- End piece of a short strut beside a robot's forearm. It holds two free rollers on which the arm can roll when it leans on a ledge.
- Datum: the end face of the strut's flange, and the strut's axis.
- Flange: 40 mm square, with a 30 mm pilot 2 mm high and four M4 screws at ±16 mm both ways.
- Rollers: 46 mm across, 13.2 wide each, side by side on one 6 mm pin, 77 mm from the datum. The pin is 40 mm long and must not turn or wander.
- The forearm's tube passes 23 mm from the strut's axis, beside the rollers' ends.
- Load: the elbow's 100 N m peak at 0.32 m, so 310 N across the pin.
- Outdoors, rain and grit; 120 a year.

The fork continues the strut's 40 mm square, which leaves 3 mm to the forearm's tube. It is milled from one aluminium block, so that both lugs can be reamed in line for the pin, which is pressed in with retaining compound. A standard pin can sit too lightly in a reamed hole for the press alone to keep it from turning or wandering.

The gap is 27 mm wide for 26.4 mm of rollers. Its floor lies 51 mm from the flange, 3 mm clear of the roller rims. That leaves lugs of 6.5 mm. Each takes 155 N, or 155 / (6 × 6.5) = 4 MPa at the pin, so shallow pockets of 1.5 mm can lighten the outside. Toward the pin the lugs taper to 22 mm, so the rollers stand out beyond them and touch the ledge first.

At the flange end a 2.5 mm recess takes the pilot and centres the fork. Four M4 threads, 7 mm deep, hold it. A 22 mm bore, 40 deep, removes more weight from the solid end.

CAD program (build123d, mm):

```python
"""Strut fork."""

from build123d import *

FLANGE = 40
FLANGE_BOLT = 16
PILOT_D = 30
FORK_L = 77
LEAD_IN = 0.4  # chamfer on milled seats and pilots
PITCH = {2: 0.4, 2.5: 0.45, 3: 0.5, 4: 0.7, 5: 0.8, 6: 1}  # ISO metric coarse
X = Vector(1, 0, 0)
CUT = Mode.SUBTRACT
HANG = (Align.CENTER, Align.CENTER, Align.MAX)
FLIP = Rot(180, 0, 0)


def facing(way, points):
    return [Plane(point, z_dir=way).location for point in points]


def on(frames, places):
    return [frame * place for frame in frames for place in places]


SIDES = (1, -1)
TUBE_SCREWS = [Pos(x, y, 0) for x in (-FLANGE_BOLT, FLANGE_BOLT) for y in (-FLANGE_BOLT, FLANGE_BOLT)]


def pad(plane, u, v, amount, r, mode=Mode.ADD):
    """A rectangle with round corners on a plane, extruded along its normal."""
    with BuildSketch(plane) as outline:
        with Locations((sum(u) / 2, sum(v) / 2)):
            RectangleRounded(abs(u[1] - u[0]), abs(v[1] - v[0]), r)
    extrude(outline.sketch, amount=amount, mode=mode)


def prism(plane, points, amount, mode=Mode.ADD, r=0):
    with BuildSketch(plane) as outline:
        with BuildLine():
            Polyline(*points, close=True)
        make_face()
        if r:
            fillet(outline.vertices(), r)
    extrude(outline.sketch, amount=amount, dir=plane.z_dir, mode=mode)


def drilled(places, d, depth):
    with Locations(*places):
        Cylinder(d / 2, depth, align=HANG, mode=CUT)


def tapped(places, m, depth, blind=True):
    drilled(places, m, depth)
    if blind:
        drilled(places, m - PITCH[m], depth + 2 * PITCH[m])


def lead_in(places, d):
    """The chamfer at a bore's mouth."""
    with Locations(*places):
        Cone(d / 2 - LEAD_IN, d / 2 + LEAD_IN, 2 * LEAD_IN, align=HANG, mode=CUT)


def tube_seat(place, depth):
    """Pilot recess, lightening bore and four M4 threads for a tube flange."""
    drilled([place], PILOT_D, 2.5)
    lead_in([place], PILOT_D)
    drilled([place], 22, depth)
    tapped(on([place], TUBE_SCREWS), 4, 7)


half = 18
with BuildPart() as fork:  # z along the strut, y up
    with BuildSketch(Plane.YZ):
        with BuildLine():
            Polyline((-11, FORK_L), (-FLANGE / 2, 42), (-FLANGE / 2, 0), (FLANGE / 2, 0), (FLANGE / 2, 42), (11, FORK_L))
            ThreePointArc((11, FORK_L), (0, FORK_L + 10), (-11, FORK_L))
        make_face()
    extrude(amount=FLANGE / 2, both=True)
    pad(Plane.XZ.offset(-30), (-13.5, 13.5), (FORK_L - 26, FORK_L + 30), 60, 4.5, CUT)
    for s in SIDES:
        pad(Plane.YZ.offset(s * FLANGE / 2), (2 - half, half - 2), (13, 42), -s * 1.5, 2.2, CUT)
        prism(Plane.YZ.offset(s * FLANGE / 2), [(-15, 46), (15, 46), (8, FORK_L - 5), (-8, FORK_L - 5)], -s * 1.5, CUT, 2.2)
        pad(Plane.XZ.offset(s * FLANGE / 2), (4 - half, half - 4), (13, 38), -s * 1.5, 2.2, CUT)
    drilled(facing(X, [(FLANGE / 2, 0, FORK_L)]), 6, FLANGE)  # reamed
    tube_seat(FLIP, 40)

result = fork.part
```
